This is the pressure-bearing cover of an inward-opening tank door. It lies inside, behind a flange, and 3 bar pushes it outward. Datum: centre of the rim's outer face.

- Flange: opening 440 x 340 mm, its underside 11.5 mm above the datum when shut. The flat seat extends to 520 x 420 mm.
- Seal: a rubber ring that grips a flat rim 17 mm deep and adds 3.5 mm outside it. Its bead is 16 mm wide and must land wholly on the flange.
- Stud: foot 28 mm in diameter, welded to the dry side at the centre, 1 mm above the datum.

The worker offers the cover up by hand, up to 8 mm out of line, and it must centre itself within about 3 mm. It leaves through the opening on edge, so with the seal its short width must stay under 400 mm. Food contact, 50 °C, polished. 2,000 a year.

Flat sheet will not do. Taken as a disc 368 mm across, 4.76 mm plate would see 1.24 x 0.3 x 184² / 4.76² = 556 MPa. The cover is instead pressed from 4.76 mm 304 as a shell: a dish 24 mm deep, curved 4 mm below a straight cone at half way. I estimate 200 MPa at the shoulder against a room-temperature yield of 230, to be proved with water.

The rim is 484 x 384 mm, 22 mm beyond the opening all round, so the bead lands on the flange. With its seal the short width is 391 mm.

Inside the rim rises a step 25 mm high. It tapers 20 degrees, from 442 x 342 mm at the root to about 424 x 324, so it enters from 8 mm aside and ends with 3 mm of play. The dish falls to a flat land, 32 mm across, which leaves 2 mm round the stud's foot for the weld. Nothing pierces the wetted side.

The model, in FreeCAD:

```python
"""Cover."""

from math import cos, radians, tan

import FreeCAD as App
import Part
from FreeCAD import Vector

PLATE = 4.76
RIM = (484, 384)  # lies behind the flange
STEP, STEP_H, SHOULDER_R, ROOT_R = (442, 342), 25, 8, 5  # the step at its root
STEP_TAPER = 20
DISH, DISH_H, LAND_D = (412, 312), 24, 32  # the dish falls to a flat land under the stud
DISH_SAG = 4  # it is curved, so much below a cone at half way, and bears 3 bar as a shell: 200 MPa at the shoulder


def oval(size, z, less=0):
    ellipse = Part.Ellipse(Vector(0, 0, z), size[0] / 2 - less, size[1] / 2 - less)
    return Part.Wire(ellipse.toShape())


def loft(sections):
    return Part.makeLoft(sections, True, False, False, 8)


def cover_form(inset=0, rim=RIM, floor=-2 * PLATE):
    """All that lies under the cover's outer skin, or under a skin so much further in."""
    lean = radians(STEP_TAPER)
    less, top = inset / cos(lean) - inset * tan(lean), STEP_H - inset
    step = loft([
        oval(STEP, -inset, less),
        oval(STEP, top, less + STEP_H * tan(lean)),
    ])
    root = App.BoundBox(
        -STEP[0] / 2 - 5, -STEP[1] / 2 - 5, -inset - 1,
        STEP[0] / 2 + 5, STEP[1] / 2 + 5, -inset + 1,
    )
    form = Part.Face(oval(rim, floor)).extrude(Vector(0, 0, -floor - inset)).fuse(step)
    shoulder = max(form.Edges, key=lambda edge: edge.CenterOfMass.z)
    form = form.makeFillet(SHOULDER_R - inset, [shoulder])
    form = form.makeFillet(
        ROOT_R + inset, [edge for edge in form.Edges if root.isInside(edge.BoundBox)]
    )
    land = Part.Circle(Vector(0, 0, top - DISH_H), Vector(0, 0, 1), LAND_D / 2)
    dish = loft([
        oval(DISH, top),
        oval([(size + LAND_D) / 2 for size in DISH], top - DISH_H / 2 - DISH_SAG),
        Part.Wire(land.toShape()),
    ])
    return form.cut(dish)


cover = cover_form().cut(cover_form(PLATE))

result = cover
Part.show(result)
```
